Torque has to get from a drive shaft into a track sprocket: 270 Nm continuous, 400 Nm peak, both ways. Your part sits between them.

The shaft is 40 mm in diameter with a 12 × 8 mm parallel key, 80 mm long. Its 48 mm shoulder is the datum, and the key runs from 22 to 102 mm. The sprocket is a stack 72 mm thick, with a 70 mm bore and four M12 through bolts on a 110 mm circle; its inner face lies at 41 mm. Leave room for the bolts' nuts on that side. A fixed part of the frame begins at 131 mm. Nothing else holds the hub along the shaft, so it must be secured there. Wet sand falls through the sprocket all day. 300 a year.

It is a flanged sleeve: turned and bored from C45, then broached for the key and drilled. C45 suits the keyway. At 400 Nm the key pushes with 20 kN, which is 98 MPa on the 3 mm by 68 mm of flank that stands in the hub.

The sleeve is 120 mm long, so it covers the whole key and stays 11 mm clear of the frame. The 14 mm flange, 140 mm across, ends at 41 mm and takes the stack's clamping. Beyond it a 69.7 mm spigot runs through the full stack and centres it, so that the bolts needn't. Over the keyway it keeps 11.5 mm of wall.

Inboard of the flange the sleeve is only 70 mm across, which leaves room for nuts on the 110 mm circle. In that collar, opposite the key, a radial hole takes an M8 set screw that holds the hub along the shaft.

The part in CadQuery (millimetres):

```python
"""Sprocket hub. It lies along z, and the shaft's 48 mm shoulder, the datum, is at z = 468."""

import cadquery as cq

CLEAR = {3: 3.4, 4: 4.5, 5: 5.5, 6: 6.6, 8: 9, 10: 11, 12: 13.5}
CHAMFER = 0.8  # on turned edges
AXLE_BEARING = (40, 80, 23)
KEYS = {24: (8, 7, 4), 30: (8, 7, 4), 32: (10, 8, 5), 40: (12, 8, 5)}  # DIN 6885, by shaft: width, height, depth in the shaft
TRACK_X = 545
DISC_T = 6
SPROCKET_W = 60
DISC_BORE = 70
SPROCKET_HUB_X, SPROCKET_FLANGE, SPROCKET_PCD = (468, 588), (140, 14), 110
DISC_X = TRACK_X - SPROCKET_W / 2 - DISC_T
SPROCKET_GRUB_X = SPROCKET_HUB_X[0] + 11


def cylinder(d, start, end):
    return cq.Workplane("XY", origin=(0, 0, start)).circle(d / 2).extrude(end - start)


flange = cylinder(SPROCKET_FLANGE[0], DISC_X - SPROCKET_FLANGE[1], DISC_X).edges("%CIRCLE").chamfer(CHAMFER)

hub = (
    cylinder(DISC_BORE, SPROCKET_HUB_X[0], DISC_X - SPROCKET_FLANGE[1])
    .union(flange)
    .union(cylinder(DISC_BORE - 0.3, DISC_X, SPROCKET_HUB_X[1]))
    .cut(cylinder(AXLE_BEARING[0], *SPROCKET_HUB_X))
    .faces("<Z or >Z")
    .edges()
    .chamfer(CHAMFER)
)

# A DIN 6885 keyway toward +x.
width, height, depth = KEYS[AXLE_BEARING[0]]
keyway = cq.Workplane("XY", origin=(0, 0, SPROCKET_HUB_X[0])).box(
    AXLE_BEARING[0] / 2 + height - depth + 0.3,
    width,
    SPROCKET_HUB_X[1] - SPROCKET_HUB_X[0],
    centered=(False, True, False),
)

bolts = (
    cq.Workplane("XY", origin=(0, 0, SPROCKET_HUB_X[0]))
    .polarArray(SPROCKET_PCD / 2, 45, 360, 4)
    .circle(CLEAR[12] / 2)
    .extrude(SPROCKET_HUB_X[1] - SPROCKET_HUB_X[0])
)

grub = cq.Workplane("YZ", origin=(0, 0, SPROCKET_GRUB_X)).circle(4).extrude(-DISC_BORE)

result = hub.cut(keyway).cut(bolts).cut(grub)
```
